Design the lid over the rear of the cable well in a robot's turret, 1,500 a year. Positions are x, y in mm from the waist axis. The flat rim has M5 threads at (-88, -154), (-172, -112), (-203, -45), (-203, 45), (-165, 125) and (-88, 172.5). Two lifting pads rise above the rim, flush with the well's wall: x -138 to -114 beyond y = -137, and x -129 to -105 beyond y = 153. Behind x = -104 the rim is milled flat only between y = -136 and 152; beyond that the casting stands 2 to 3 mm proud. A motor 124 mm in diameter stands up through the well at (-12, 95), so the well stays open forward of about x = -75; a drain in its floor lets water out. A cable outlet sits on the lid at (-102, 105), held from below by two M5 screws at y = 85 and 125, with a 22 mm way for leads. Cell builders also want four M4 fixing points. It sees dust, spills and the odd dropped tool.

A flat rim and no real load call for a flat plate: 3 mm DC01, laser cut, tapped and powder coated. At 1,500 a year, with this many odd edges, a laser needs no tool. Three millimetres give an M4 thread about four turns, enough for light brackets.

The outline follows the rim and steps back round both lifting pads and the raised casting beside them with at least 1 mm to spare. For this its inner corner at (-103, -135) has a radius of only 2 mm: with 4 mm it would pass the casting's corner at (-104, -137) by 0.4 mm, which the casting's tolerance can use up. The front edge runs at x = -75, and a shallow curved notch beside the motor leaves it about 13 mm clear. Six 5.5 mm holes take the rim's screws and two more the outlet's, on either side of its 22 mm way. The four M4 threads lie inside the rim and are closed with short screws when unused, so that no water drips through them. The lid does not seal the well: in front of the pads it ends 2 mm short of the well's wall, which leaves two slits about 40 and 30 mm long. What runs in there or at the open front leaves by the drain.

The model, in build123d:

```python
"""Turret lid."""

import cmath
import math
from typing import NamedTuple
from build123d import *

def grid(us, vs):
    return [(u, v) for u in us for v in vs]


def both(size, about=0):
    return about - size, about + size


CLEAR = {3: 3.4, 4: 4.5, 5: 5.5, 6: 6.6, 8: 9, 10: 11, 12: 13.5}  # ISO 273 medium
TUB_SIDE = -160
WELL_LID_X = -74
LID_T, LID_SCREWS = 3, [(-88, -154), (-172, -112), (-203, -45), (-203, 45), (-165, 125), (-88, 172.5)]
LID_OUTLINE = [(WELL_LID_X - 1, TUB_SIDE, 4), (-103, TUB_SIDE, 4), (-103, -135, 2), (-169, -135, 6), (-260, 0, 205), (-161.5, 151, 6), (-102, 151, 4), (-102, 178, 4), (WELL_LID_X - 1, 178, 11),
               (WELL_LID_X - 1, 146, 6), (-92, 96, 90), (WELL_LID_X - 1, 46, 6)]  # its front edge gives way to the motor, its corner of radius 2 to the raised casting
LID_BLANKS = [(-88, -90), (-88, -34), (-126, 22), (-110, 44)]  # threads for the user's brackets, closed by screws
OUTLET_AT = (-102, 105)
OUTLET_SCREWS = grid([OUTLET_AT[0]], both(20, OUTLET_AT[1]))


def spot(way, level, u=0, v=0):
    """The point at a level along the axis of way ("+X", "-Y", "Z"); u and v are its other two coordinates, in the order x, y, z."""
    point, place = [u, v], "XYZ".index(way[-1])
    return Vector(*point[:place], level, *point[place:])


def corners(outline, inset=0):
    """Start, end, centre and signed radius of each corner of an outline [(u, v, radius), ...], set in by inset."""
    points = [complex(*p[:2]) for p in outline]
    hand = math.copysign(1, sum((a.conjugate() * b).imag for a, b in zip(points, points[1:] + points[:1])))
    found = []
    for before, point, after, given in zip(points[-1:] + points, points, points[1:] + points[:1], outline):
        come, go = (point - before) / abs(point - before), (after - point) / abs(after - point)
        turn = cmath.phase(go / come)
        point += 1j * hand * (come + go) / abs(come + go) * inset / math.cos(turn / 2)
        radius = max(given[2] - inset * math.copysign(1, turn * hand), 0.5) if len(given) > 2 and given[2] else 0
        reach, radius = radius * math.tan(abs(turn) / 2), math.copysign(radius, turn)
        found.append((point - come * reach, point + go * reach, point - come * reach + 1j * come * radius, radius))
    return found


def contour(way, level, outline, inset=0):
    """The outline as a wire of lines and arcs, square to way."""
    edges, turns = [], corners(outline, inset)
    for (start, end, centre, radius), (following, *_) in zip(turns, turns[1:] + turns[:1]):
        if radius:
            middle = centre + abs(radius) * (start + end - 2 * centre) / abs(start + end - 2 * centre)
            edges.append(Edge.make_three_point_arc(*(spot(way, level, p.real, p.imag) for p in (start, middle, end))))
        if abs(following - end) > 1e-6:
            edges.append(Edge.make_line(*(spot(way, level, p.real, p.imag) for p in (end, following))))
    return Wire(edges)


OUTLET_WAY = 22


class Sheet(NamedTuple):
    thickness: float
    outline: object  # its corners, or a diameter
    holes: list  # diameter and places
    windows: list = []
    taps: list = []  # thread and places


TURRET_LID = Sheet(LID_T, LID_OUTLINE, [(CLEAR[5], LID_SCREWS + OUTLET_SCREWS), (OUTLET_WAY, [OUTLET_AT])], [], [(4, LID_BLANKS)])
size = TURRET_LID

with BuildPart() as piece:
    with BuildSketch():
        add(Face(contour("Z", 0, size.outline) if isinstance(size.outline, list) else Wire.make_circle(size.outline / 2)))
        for d, places in size.holes + size.taps:
            with Locations(*places):
                Circle(d / 2, mode=Mode.SUBTRACT)
        for window in size.windows:
            add(Face(contour("Z", 0, window)), mode=Mode.SUBTRACT)
    extrude(amount=size.thickness, dir=(0, 0, 1))

result = piece.part
```
